- Hard body under a toy mouse's plush; it carries the trim and closes the chassis.
- Datum: floor under the drive axle's middle; x forward, z up, mm.
- Finished outside: x -22 to 46, 41 wide, 31.3 high, including 1.5 of plush.
- Chassis: 1.7 x 6 thread-forming screws from below at (-14.2, ±7.1) and (27.8, 0), heads seated at z 6, towers ending at z 7.
- Chassis edge: flange top z 2.3; lip up to z 5.5, 3.2 inside the finished outline. The plush's hem wraps the shell's rim and takes 0.8 between rim and flange, 0.6 between wall and lip.
- Board: top z 18.5; 1.35 pegs up to z 19.7 at (10.2, 6.7) and (-6.6, -6.7).
- Pins lying in open-topped slots, to be kept down: axle ends, x 0, y ±15 to 16, top z 7.5; roller pin ends, x 37.5, y ±2 to 3.5, top z 3.5.
- Infrared lens, 4 dia, top at (0.5, -1.2, 27.6), looks up.
- Stems square to the surface: eyes 2.2 at (38, ±6.9, 15.1), ears 2.9 at (27.1, ±8.4, 22.1); tail 2.4, level, at the rump, z 6.5. Each is pulled with 70 N; the smallest inside head is 3.7.
- 200,000 yearly.

The shell follows the finished outline 1.5 mm inside it, with a 1.1 mm wall. ABS is tough enough for a toy that gets dropped, and moulding suits both the double curve and the volume.

Posts hang from the roof so that the tool pulls straight. Three take the screws, with pilots 5.5 mm deep for 5 mm of thread. Two steady the board on its pegs. Narrow feet end on the axle and the roller pin, which saves separate clips.

At the eyes and ears the inside is filled to a flat, giving 1.5 mm of wall for the heads to bear on. Round a 3.7 mm head, 70 N shears 17 mm², about 4 MPa. The five trim holes lie at an angle to the pull, so they are drilled afterwards in a jig. A 7 mm opening in the crown clears the lens; the plush hides it.

CAD program (FreeCAD, mm):

```python
"""Dome shell."""

import math
import FreeCAD as App
import Part
from FreeCAD import Vector

DRAFT = 0.7
RIB = 1.0
LEAD_IN = 0.3  # flare at the mouths of the pilots and peg holes
PILOT_D = 1.35
PILOT_DEPTH = 5.5
BOSS_D = 3.4
PIN_D = 1.0
PEG_HOLE_D = 1.5
POST_D = 3.0
BOARD_T = 0.8
BELLY, WAIST = 1.3, 3.8
BODY = [(WAIST, -22, 46, 20.3, -1.5, 0.44), (14.5, -21.7, 45.7, 20, -1.5, 0.44), (26.5, -17.5, 30.5, 20, 0.5, 0.58),
        (31.3, -10, 12, 9.7, 0.5, 0.5), (31.3, 0.5, 0.5, 0, 0.5, 0.55)]
CHEEK, RUMP = 0.58, 0.56  # fullness of the plan ahead of and behind the widest place
FUR_T, SHELL_T = 1.5, 1.1
RIM_Z = 3.1
EYE_AT = (38, 6.9, 15.1)
EAR_D = 8
EAR_AT = (27.1, 8.4, 22.1)
EYE_STEM_D = 2.2
EAR_STEM_D = 2.9
STEM_PLAY = 0.1
STAKE_SEAT = 3
STEM_HOLE_OUT, STEM_HOLE_IN = 0.5, STAKE_SEAT + 0.5
TAIL_Z = 6.5
TAIL_ROOT_D = 2.4
TAIL_PATH = [(-22, TAIL_Z), (-31, 7.2), (-41, 7.3), (-50, 6.2)]
WINDOW_AT, WINDOW_D = (0.5, 0), 7  # infrared passes here under the fur
LIP_TOP = 5.5
WHEEL_D = 14
WHEEL_W = 3
TRACK = 26
AXLE_Z = WHEEL_D / 2
THRUST = 0.3
END_PLAY = 0.2
AXLE_POST_Y, AXLE_POST_TOP = (TRACK + WHEEL_W) / 2 + THRUST + END_PLAY, AXLE_Z + PIN_D / 2
CASE_SCREWS, CASE_SEAT = [(-14.2, 7.1), (-14.2, -7.1), (27.8, 0)], 6
ROLLER_X = 37.5
ROLLER_D = 6
ROLLER_W = 3
FOOT_W = 1.4
ROLLER_Z, ROLLER_WELL = ROLLER_D / 2, ROLLER_W / 2 + THRUST + END_PLAY
FORK_TOP = ROLLER_Z + PIN_D / 2
MOUSE_BOARD_Z = 17.7
MOUSE_PEGS = [(10.2, 6.7), (-6.6, -6.7)]


def slope(height, angle=DRAFT):
    return abs(height) * math.tan(math.radians(angle))


def rib(x0, x1, y0, y1, root, end):
    """A drafted rib or pocket: its sizes hold at its free end, and it widens toward its root."""
    x0, x1 = sorted((x0, x1))
    y0, y1 = sorted((y0, y1))
    wires = []
    for z, grow in ((root, slope(end - root)), (end, 0)):
        a, b, c, d = x0 - grow, x1 + grow, y0 - grow, y1 + grow
        wires.append(Part.makePolygon([Vector(a, c, z), Vector(b, c, z), Vector(b, d, z), Vector(a, d, z), Vector(a, c, z)]))
    return Part.makeLoft(wires, True, True)


def boss(places, d, root, end, mouth=0):
    """Drafted round bosses or cored holes, d across at the free end. mouth flares the root."""
    way, wide = math.copysign(1, end - root), d / 2 + slope(end - root)
    axis = Vector(0, 0, way)
    one = Part.makeCone(wide, d / 2, abs(end - root) - mouth, Vector(0, 0, root + way * mouth), axis)
    if mouth:
        one = one.fuse(Part.makeCone(wide + mouth, wide, mouth, Vector(0, 0, root), axis))
    return [one.translated(Vector(x, y, 0)) for x, y in places]


def bezier(rows, t):
    while len(rows) > 1:
        rows = [[a + (b - a) * t for a, b in zip(p, q)] for p, q in zip(rows, rows[1:])]
    return rows[0]


def fur_point(around, up):
    """A point of the outside. around: 0 at the nose, 1 at the left flank, 2 at the rump, 3 at the right flank; up: 0 at the waist, 1 at the crown."""
    z, rump, nose, half, widest, blunt = bezier(BODY, up)
    around %= 4
    turn = min(around, 4 - around)
    front = [(nose, 0), (nose, blunt * half), (widest + CHEEK * (nose - widest), half), (widest, half)]
    back = [(widest, half), (widest + RUMP * (rump - widest), half), (rump, RUMP * half), (rump, 0)]
    x, y = bezier(front, turn) if turn <= 1 else bezier(back, turn - 1)
    return Vector(x, y if around <= 2 else -y, z)


def fur_normal(around, up, step=0.001):
    along = fur_point(around + step, up) - fur_point(around - step, up)
    normal = along.cross(fur_point(around, up + step) - fur_point(around, up - step))
    normal.normalize()
    return normal


def nearest(point):
    """Where on the left side the outside comes closest to a point, as (around, up)."""
    best, step = (0.6, 0.4), 0.2
    while step > 0.0005:
        best = min(((best[0] + i * step, best[1] + k * step / 2) for i in (-1, 0, 1) for k in (-1, 0, 1)), key=lambda at: (fur_point(*at) - Vector(*point)).Length)
        step *= 0.7
    return best


AROUND = [k / 10 for k in range(10)] + [1 + k / 6 for k in range(12)] + [3 + k / 10 for k in range(10)]
LEVELS = [k * 0.08 for k in range(13)]


def contour(up, inset, z=None):
    """A ring round the body, inset under the outside; with z it is laid level at that height."""
    points = [fur_point(a, up) - fur_normal(a, up) * inset for a in AROUND]
    if z is not None:
        points = [Vector(p.x, p.y, z) for p in points]
    knots = [0.0]
    for a, b in zip(AROUND, AROUND[1:] + [4]):
        knots.append(knots[-1] + (fur_point(b, 0) - fur_point(a, 0)).Length)
    curve = Part.BSplineCurve()
    curve.interpolate(Points=points, PeriodicFlag=True, Parameters=knots)
    return Part.Wire([curve.toShape()])


def hem_rings(inset):
    """Below the waist the outside turns under toward the belly."""
    radius = WAIST - BELLY
    return [contour(0, radius - (radius - inset) * math.cos(a), WAIST - (radius - inset) * math.sin(a)) for a in map(math.radians, (80, 53, 26))]


def dome(inset, under=()):
    """All that lies more than inset under the outside, from the waist up, and down through the rings under it."""
    crown = contour(LEVELS[-1], inset, fur_point(0, LEVELS[-1]).z - inset)
    rings = [*under, contour(0, inset, WAIST), *(contour(up, inset) for up in LEVELS[1:-1]), crown]
    return Part.makeLoft(rings, True, False, False, 8)


def shell_body():
    """The shell's outside, with its rounded rim."""
    return dome(FUR_T, hem_rings(FUR_T)).common(Part.makeBox(200, 200, 100, Vector(-100, -100, RIM_Z)))


def trim_seat(point, side):
    """A point on the fur's surface, and the direction out of the head there."""
    around, up = nearest(point)
    return fur_point(side * around, up), fur_normal(side * around, up)


EYE_SEATS, EAR_SEATS = ([trim_seat(point, side) for side in (1, -1)] for point in (EYE_AT, EAR_AT))
TAIL_SEAT = (Vector(TAIL_PATH[0][0], 0, TAIL_Z), Vector(-1, 0, 0))
STEM_HOLES = [(seat, d + STEM_PLAY) for seats, d in ((EYE_SEATS, EYE_STEM_D), (EAR_SEATS, EAR_STEM_D), ([TAIL_SEAT], TAIL_ROOT_D)) for seat in seats]


def stem_holes():
    """For the eyes, ears and tail."""
    return [Part.makeCylinder(d / 2, STEM_HOLE_OUT + STEM_HOLE_IN, at - out * STEM_HOLE_IN, out) for (at, out), d in STEM_HOLES]


def moulded_shell():
    """The dome under the fur."""
    inset = FUR_T + SHELL_T
    parts = boss(CASE_SCREWS, BOSS_D, 30, CASE_SEAT + RIB)
    parts += boss(MOUSE_PEGS, POST_D, 30, MOUSE_BOARD_Z + BOARD_T)
    for x, y in CASE_SCREWS[:2]:  # ties to the rump
        parts.append(rib(x - 6, x, y - RIB / 2, y + RIB / 2, 30, CASE_SEAT + RIB + 0.5))
    for side in (1, -1):  # feet that close the forks and bear on the ends of the roller's pin and the axle
        parts.append(rib(ROLLER_X - FOOT_W / 2, ROLLER_X + FOOT_W / 2, side * (ROLLER_WELL + 0.1), side * (ROLLER_WELL + 0.1 + RIB), 20, FORK_TOP))
        parts.append(rib(-FOOT_W / 2, FOOT_W / 2, side * (AXLE_POST_Y + 0.1), side * BODY[0][3], 22, AXLE_POST_TOP))
    parts.append(rib(ROLLER_X - RIB / 2, ROLLER_X + RIB / 2, -ROLLER_WELL - RIB / 2, ROLLER_WELL + RIB / 2, 20, LIP_TOP + 1.5))  # a web ties the roller's feet to the snout
    parts.append(rib(ROLLER_X, BODY[0][2], -RIB / 2, RIB / 2, 20, LIP_TOP + 1.5))
    posts = parts[0].multiFuse(parts[1:]).removeSplitter()
    posts = posts.cut(boss(CASE_SCREWS, PILOT_D - 0.1, CASE_SEAT + RIB, CASE_SEAT + RIB + PILOT_DEPTH, mouth=LEAD_IN))
    posts = posts.cut(boss(MOUSE_PEGS, PEG_HOLE_D + 0.1, MOUSE_BOARD_Z + BOARD_T, MOUSE_BOARD_Z + BOARD_T + 2, mouth=LEAD_IN))

    room = dome(inset, [contour(0, inset - slope(WAIST - BELLY, 1.5), BELLY)])
    for at, out in EYE_SEATS + EAR_SEATS:
        room = room.cut(Part.makeCylinder(EAR_D, STAKE_SEAT, at - out * STAKE_SEAT, out))  # leaves a flat for each staked head
    room = room.cut(posts)

    return shell_body().cut(room).cut(boss([WINDOW_AT], WINDOW_D, 32, 26))


result = moulded_shell().cut(stem_holes())
Part.show(result)
```
